This plate closes the belt room under a robot's base and holds the lower bearing of the gear's input shaft.

- Datum: shaft axis at x = y = 0, motor axis at x = 80.9; z = 0 is the top of the stone slab, z up. Plan seen from above.
- Pocket in the base: radius 45 round the shaft, 28 round the motor, joined by tangents, 5.5 deep. The belt room above has radii 36 and 22.
- Base: M3 threads at (10.6, ±39.6), (-35.5, ±20.5), (62, ±28.8); 3 mm reamed holes at (-41, 0) and (30, 35.4).
- Bearing 8 x 16 x 5 with its underside at z = 1.4. It must slide out with the shaft, and a wave washer under it (15.6 x 12.8 x 0.2, 0.7 high free) pushes it up with 20 N.
- Nothing may stand below z = 0.
- Belt pull: about 75 N peak. 200 a year.

The slab lies directly below, so the plate fills the pocket's 5.5 mm and nothing projects. I mill it from S235 flat bar, with the bearing seat bored and the dowel holes reamed in the same setting as the inner face and outline, and blacken it.

The outline is 0.3 mm smaller than the pocket all round. It does not locate the plate; two 3 mm dowels do, pressed into 2.98 mm holes, because the bearing has to line up with the gear.

The bearing's bore is 16 mm and goes down to z = 0.9. That leaves 0.5 mm for the wave washer, which is 0.7 mm high when free, so it is always loaded. A 12 mm hole runs on through the plate and leaves a 2 mm ledge for the washer.

Six M3 cap screws sit in counterbores 3.4 mm deep, so their 3 mm heads stay 0.4 mm clear of the stone.

CAD program (build123d, mm):

```python
"""Floor plate, drawn as it lies in the base: seen from above, the line from shaft to motor, and all else with it, is turned 14.7 degrees clockwise from x."""

import math
from collections import namedtuple
from build123d import *

CLEARANCE = {2: 2.4, 2.5: 2.9, 3: 3.4, 4: 4.5, 5: 5.5, 6: 6.6, 8: 9}  # ISO 273, medium
CAP_HEAD = {2: 3.8, 2.5: 4.5, 3: 5.5, 4: 7, 5: 8.5}  # ISO 4762
BALL_BEARING = {685: (5, 11, 5), 688: (8, 16, 5), 696: (6, 15, 5), 6801: (12, 21, 5), 6803: (17, 26, 5), 6804: (20, 32, 7)}  # ISO 15, rubber-sealed
GRIP = 0.02  # off the hole for a pin that is driven in
LEAD_IN = -0.4  # in an outline a negative corner is a chamfer, a positive one a radius
ARC = "arc"  # in an outline: a point on the arc between its neighbours
UP, DOWN = (0, 0, 1), (0, 0, -1)
HANGING = (Align.CENTER, Align.CENTER, Align.MAX)
Holes = namedtuple("Holes", "kind size points out depth through sink pitch", defaults=[None])  # points on the face, out of which "out" points


def reamed(d, points, out, depth, through=False):
    return Holes("ream", d, points, out, depth, through, None)


def for_screw(size, points, out, depth, sunk=0.0):
    """Clearance holes, counterbored so deep for a cap head."""
    return Holes("drill", CLEARANCE[size], points, out, depth, True, (CAP_HEAD[size] + 0.5, sunk) if sunk else None)


def polar(r, angle, centre=(0, 0)):
    return centre[0] + r * math.cos(math.radians(angle)), centre[1] + r * math.sin(math.radians(angle))


def turned_to(points, centre, angle):
    c, s = math.cos(math.radians(angle)), math.sin(math.radians(angle))
    return [(centre[0] + x * c - y * s, centre[1] + x * s + y * c) for x, y in points]


def at(points, z):
    return [(x, y, z) for x, y in points]


def belt_legs(wheels):
    """A belt's pitch line, clockwise round wheels (x, y, pitch radius; negative for one on its back).
    For each wheel: the heading and length of the run that leaves it."""
    runs = []
    for (x0, y0, r0), (x1, y1, r1) in zip(wheels, wheels[1:] + wheels[:1]):
        span = math.hypot(x1 - x0, y1 - y0)
        lean = math.asin((r0 - r1) / span)
        runs.append((math.atan2(y1 - y0, x1 - x0) - lean, span * math.cos(lean)))
    return [(heading, length, math.copysign(1, r) * (runs[k - 1][0] - heading) % math.tau) for k, ((heading, length), (_, _, r)) in enumerate(zip(runs, wheels))]


def taut(teeth, wheels, slack, tight):
    """The setting between slack and tight at which an endless GT2 belt of so many teeth fits wheels(setting)."""
    for _ in range(40):
        middle = (slack + tight) / 2
        length = sum(run + abs(wheel[2]) * wrap for (_, run, wrap), wheel in zip(belt_legs(wheels(middle)), wheels(middle)))
        slack, tight = (middle, tight) if length < 2 * teeth else (slack, middle)
    return middle


J1_TEETH = (40, 30, 116)
FLOOR_WASHER = (12.8, 15.6, 0.2, 0.7)
WASHER_SET = 0.2  # a wave washer is drawn so much higher than its room
BELT_ANGLE = -14.7


def j1_wheels(span):
    return [(0, 0, J1_TEETH[0] / math.pi), (span, 0, J1_TEETH[1] / math.pi)]


J1_SPAN = taut(J1_TEETH[2], j1_wheels, 60, 100)
FLOOR_T = 5.5
FLOOR_R = (45, 28)
FLOOR_SCREWS = turned_to([*(polar(41, a) for a in (75, 150, 210, 285)), (62, 28.8), (62, -28.8)], (0, 0), BELT_ANGLE)
FLOOR_DOWELS = turned_to([(-41, 0), (30, 35.4)], (0, 0), BELT_ANGLE)


def outline(points):
    """A flat face from its corners; a third number rounds a corner or, if negative, chamfers it."""
    spots, edges, ends = [Vector(p[0], p[1]) for p in points], [], []
    for k, p in enumerate(points):
        last, here, coming, size = spots[k - 1], spots[k], spots[(k + 1) % len(spots)], p[2] if len(p) > 2 else 0
        if size == ARC:
            ends.append((last, here, coming))
            continue
        a, b = (last - here).normalized(), (coming - here).normalized()
        half = math.radians(a.get_angle(b)) / 2
        back = size / math.tan(half) if size > 0 else -size
        ends.append((here + a * back, here + (a + b).normalized() * (size / math.sin(half) - size) if size > 0 else None, here + b * back))
    for (start, middle, end), (onward, _, _) in zip(ends, ends[1:] + ends[:1]):
        if middle is not None:
            edges.append(Edge.make_three_point_arc(start, middle, end))
        elif (end - start).length > 1e-6:
            edges.append(Edge.make_line(start, end))
        if (onward - end).length > 1e-6:
            edges.append(Edge.make_line(end, onward))
    face = Face(Wire(edges))
    return face if face.normal_at().Z > 0 else -face


def hull(r1, r2, span, angle=0.0, start=(0, 0)):
    """Two circles and their tangents."""
    lean = math.degrees(math.acos((r1 - r2) / span))
    a, b, c, d, e, f = turned_to([polar(r1, lean), (-r1, 0), polar(r1, -lean), polar(r2, -lean, (span, 0)), (span + r2, 0), polar(r2, lean, (span, 0))], start, angle)
    return Face(Wire([Edge.make_three_point_arc(a, b, c), Edge.make_line(c, d), Edge.make_three_point_arc(d, e, f), Edge.make_line(f, a)]))


def prism(face, z0, z1, mode=Mode.ADD, plane=Plane.XY):
    extrude(plane.offset(z0) * face, z1 - z0, dir=plane.z_dir, mode=mode)


def turn(section, mode=Mode.ADD, plane=Plane.XY):
    """Revolves a section of (diameter, z) corners about the plane's z."""
    half = Plane.XZ * outline([(p[0] / 2, *p[1:]) for p in section])
    revolve(plane * half, Axis(plane.origin, plane.z_dir), mode=mode)


def bore(steps, start, plane=Plane.XY):
    """A stepped bore from start: each step is a diameter and the z at which it ends. The first has a lead-in."""
    way = math.copysign(LEAD_IN, steps[0][1] - start)
    section = [(0, start), (steps[0][0] - 2 * LEAD_IN, start), (steps[0][0], start + way)]
    for k, (d, z) in enumerate(steps):
        section += [(d, z), (steps[k + 1][0] if k + 1 < len(steps) else 0, z)]
    turn(section, Mode.SUBTRACT, plane)


def drill(*groups):
    """Threads are drawn at their major diameter. Under a blind thread or reamed hole the drill has gone deeper."""
    for h in groups:
        with Locations(*[Plane(p, z_dir=h.out) for p in h.points]):
            Cylinder(h.size / 2, h.depth, align=HANGING, mode=Mode.SUBTRACT)
            if h.kind == "tap" and not h.through:
                Cylinder((h.size - h.pitch) / 2, h.depth + 1.6 * h.pitch, align=HANGING, mode=Mode.SUBTRACT)
            if h.kind == "ream" and not h.through:
                Cylinder(h.size / 2 - 0.1, h.depth + 0.55, align=HANGING, mode=Mode.SUBTRACT)
            if h.sink and h.sink[1]:
                Cylinder(h.sink[0] / 2, h.sink[1], align=HANGING, mode=Mode.SUBTRACT)
            elif h.sink:
                Cone(h.size / 2, h.sink[0] / 2, (h.sink[0] - h.size) / 2, align=HANGING, mode=Mode.SUBTRACT)


def belt_room(radii, less=0.0):
    return hull(radii[0] - less, radii[1] - less, J1_SPAN, BELT_ANGLE)


FLOOR_BEARING_Z = 1.4  # the bearing's underside; a wave washer below pushes it up, and the shaft with it
FLOOR_HOLES = [for_screw(3, at(FLOOR_SCREWS, 0), DOWN, FLOOR_T, 3.4), reamed(3 - GRIP, at(FLOOR_DOWELS, FLOOR_T), UP, FLOOR_T, True)]
FLOOR_STEPS = [(BALL_BEARING[688][1], FLOOR_BEARING_Z - FLOOR_WASHER[3] + WASHER_SET), (12, 0)]

with BuildPart() as plate:
    prism(belt_room(FLOOR_R, 0.3), 0, FLOOR_T)
    bore(FLOOR_STEPS, FLOOR_T)
    drill(*FLOOR_HOLES)

result = plate.part
```
